- Guides and stops the sliding end stop of a robot's turning axis. 150 a year.
- Datum: middle of its seat on the base; x toward the turning axis, y along the slide's path, z up.
- Seat: a slot 330.1 mm long in y and 8 mm deep, with M16 threads at x = 32 and −2, y = ±148.5.
- Slide: a bar 34 wide (x), 134 long and 40 high, centred at x = −21. On top is a tongue 24 wide, 120 long and 12 high. A nose points to +x.
- The slide moves 57 mm each way before its end buffers, which stand out 8 mm, touch anything. They may then be squeezed flat.
- Force along y: 58 kN at the drive's peak, up to 170 kN in a crash.
- The turret's dog sweeps past at x = 59.
- Dusty, with spray; the slide runs in grease.

The bridge has to let a T-shaped slide run 57 mm each way and then take its push. It is milled from 100 × 65 mm flat bar in S355.

A channel 264 mm long and 40.5 high goes right through, so the nose can reach out. It leaves a 33 mm leg at each end. In a crash, 170 kN shears the leg's 2,370 mm², net of screw holes and cut corner: 72 MPa. The ends bear on the slot's 8 mm step, so the four M16 screws don't take the push alone.

The tongue runs in a groove 24.5 mm wide and 12 deep, under 12.5 mm of roof. An M12 × 1.5 port through that roof brings grease. Counterbores 16 mm deep sink the screw heads. The front face at x = 50 leaves the dog 9 mm. The two back corners are cut off by 30 mm.

CAD program (CadQuery, mm):

```python
"""Stop bridge."""

import cadquery as cq

PORT = 12  # the grease port's thread

STOP_BRIDGE = (100, 330, 65)
BRIDGE_CORNER = 30
STOP_SCREWS = [(32, 148.5), (-2, 148.5), (-2, -148.5), (32, -148.5)]
SCREW_HOLE, SCREW_SINK = 17.5, (26, 16)
SLIDE_X = -21
SLIDE_BAR = (34, 134, 40)
SLIDE_TONGUE = (24, 120, 12)
SLIDE_PLAY = 0.5
SLIDE_TRAVEL = 57
SLIDE_BUFFER_OUT = 8

wide, long, high = STOP_BRIDGE
channel = 2 * (SLIDE_TRAVEL + SLIDE_BUFFER_OUT) + SLIDE_BAR[1]
floor = SLIDE_BAR[2] + SLIDE_PLAY

# A channel for the slide, and over it the groove that guides its tongue, with a grease port.
slide_channel = cq.Workplane("XY").box(wide + 44, channel, floor, centered=(True, True, False))
guide_groove = (
    cq.Workplane("XY", origin=(SLIDE_X, 0, floor))
    .box(SLIDE_TONGUE[0] + SLIDE_PLAY, channel, SLIDE_TONGUE[2], centered=(True, True, False))
    .edges("|Z")
    .fillet(7)
)

bridge = (
    cq.Workplane("XY")
    .box(wide, long, high, centered=(True, True, False))
    .edges("|Z and <X")
    .chamfer(BRIDGE_CORNER)
    .cut(slide_channel)
    .cut(guide_groove)
    .faces(">Z")
    .workplane(origin=(0, 0, high))
    .pushPoints(STOP_SCREWS)
    .cboreHole(SCREW_HOLE, *SCREW_SINK)
    .faces(">Z")
    .workplane(origin=(0, 0, high))
    .pushPoints([(SLIDE_X, 0)])
    .hole(PORT)
)

result = bridge
```
